Two free-running wheels carry the tail of a 300 g floor robot. This is the hard core inside a rubber tyre. Datum: the wheel's centre.

- Pin: 2 mm steel, fixed, through the centre.
- Tyre: 28 mm outside, 9 mm wide, stretched on by hand. It wants a seat 23.6 mm across, with a ridge in the middle 1.6 mm wide and 0.6 mm high, to stay on.
- Housing: its side walls stand 5.6 mm to each side of the centre at the pin's height, and drag on them must be small.
- Speed: 125 rpm.
- Load: 11 N, when a hand presses on the robot's rear with 40 N and the tail touches the floor.
- Hair and dust get in; light grease on the pin.
- Make 400,000 a year.

With 11 N on a 2 mm pin the bearing is easy: 11 / (2 x 9.6) = 0.6 MPa. Plain ABS with grease will do, without a bush.

The hub is 9.6 mm long, 0.3 mm proud of the rim on each side. If the wheel drifts sideways, only this small hub touches the housing, and the tyre stays clear. That leaves 0.8 mm of play a side. The bore is 2.2 mm, loose enough to keep turning with dust in the grease, and has a lead-in at both ends for the pin.

Hub and rim are joined by a web 1.2 mm thick in the middle, so the wheel is the same from both sides and can't be fitted the wrong way round. The rim is about 1 mm thick and falls away from the centre by 1 degree, which frees it from the mould. The ridge on it locks the tyre.

The model, in CadQuery:

```python
"""Rear wheel."""

from math import copysign, radians, tan
import cadquery as cq

WALL, THIN = 1.2, 1.0
DRAFT = 1.0
RUN_D = 2.2
LEAD_IN = 0.3
REAR_D = 28
REAR_W = 9
HUB_PROUD = 0.3  # of a wheel's hub, beyond its rim
TYRE_T = 2.2
BEAD_W = 1.6
BEAD_H = 0.6


def turned(points):
    """A section in radius and z, revolved about z."""
    return cq.Workplane("XZ").polyline(points).close().revolve(360, (0, 0), (0, 1))


def bore(diameter, z0, z1):
    """A round hole from z0 to z1, with a lead-in at z0."""
    r, lead = diameter / 2, copysign(LEAD_IN, z1 - z0)
    return turned([(0, z0), (r + LEAD_IN, z0), (r, z0 + lead), (r, z1), (0, z1)])


def lean(height, draft=DRAFT):
    return height * tan(radians(draft))


def rim_line(diameter, width):
    """The rim with its bead, from one side to the other."""
    r = diameter / 2 - TYRE_T
    half = [(r - lean(width / 2), -width / 2), (r, -BEAD_W / 2), (r + BEAD_H, -BEAD_W / 2 + 0.2)]
    return half + [(x, -z) for x, z in reversed(half)]


def wheel(diameter, width, hole):
    inner, hub, end = diameter / 2 - TYRE_T - THIN, 2.2, width / 2 + HUB_PROUD
    side = [(0, -end), (hub, -end), (hub + lean(end), -WALL / 2), (inner - lean(width / 2), -WALL / 2), (inner, -width / 2)]
    return (
        turned(side + rim_line(diameter, width) + [(x, -z) for x, z in reversed(side)])
        .cut(bore(hole, -end, 0))
        .cut(bore(hole, end, 0))
    )


result = wheel(REAR_D, REAR_W, RUN_D)
```
